This is one side wall of a roadheader's box-shaped boom, and with s forward from the boom's pivot and h square to it, it stands on a floor at h −600 from s 230 to 2691, meets cross plates at s 230 to 255, 1620 to 1671 and 2640 to 2691, and carries a roof on a line from s 230, h 124 to s 1880, h 254. On its outer face sit the pivot lug's spacer, at s 290 to 680, and a pad for the lift cylinder's ear round s 1947, h −236, where a pin's 140 mm cap must come out inward; an 80 mm hole in the boom's outer cheek, at s 2070, h 30, goes on through the wall; with the cylinders stalled in rock, each wall bends at the lift pin with 290 kN m. Rock falls on the boom daily, and eight walls a year are wanted.

At the lift pin the wall is 854 mm deep, and depth is what carries bending cheaply. In 31.75 mm S355, with the cap's hole taken out, its section modulus at the lower edge is about 3.63 × 10⁶ mm³, so a stall gives 290 / 3.63 = 80 MPa. That leaves room for weld details and for shock.

The hole at the pin is 170 mm, 15 mm clear of the cap all round. It lies near mid-depth, where it costs only about 2% of the stiffness.

The wall is one piece from end to end, cut from plate, so no joint crosses the bending. Its upper edge follows the roof's line, then steps down to h 0 ahead of s 2420. There is also an 80 mm hole at s 2070, h 30. Edges are welded as cut, and the boom is painted afterwards.

The model, in FreeCAD:

```python
"""Boom side."""

import FreeCAD as App
import Part
from FreeCAD import Vector

T32 = 31.75
T51 = 50.8
BOOM_BOTTOM = -600
BOOM_REAR = 230
BOOM_FRONT = 2640 + T51
BOOM_TOP = [(BOOM_REAR, 124), (1880, 254)]
LIFT_END = (1947, -236)

BOOM_BROW = [(BOOM_FRONT, 0), (2420, 0), (2350, 170), (2240, 254), BOOM_TOP[1]]
BROW_RADIUS = 30


def hole(d, x, y):
    return Part.makeCylinder(d / 2, T32 + 2, Vector(x, y, -1))


def make_boom_side():
    corners = [(BOOM_REAR, BOOM_BOTTOM), (BOOM_FRONT, BOOM_BOTTOM), *BOOM_BROW, BOOM_TOP[0]]
    points = [Vector(x, y, 0) for x, y in corners]
    side = Part.Face(Part.makePolygon(points + points[:1])).extrude(Vector(0, 0, T32))

    # the inner corner at the foot of the brow
    middle = Vector(*BOOM_BROW[1], T32 / 2)
    inner = [e for e in side.Edges if e.CenterOfMass.distanceToPoint(middle) < 0.01]
    side = side.makeFillet(BROW_RADIUS, inner)

    side = side.cut(hole(170, *LIFT_END))  # for the pin's cap
    return side.cut(hole(80, 2070, 30))


result = make_boom_side()
Part.show(result)
```
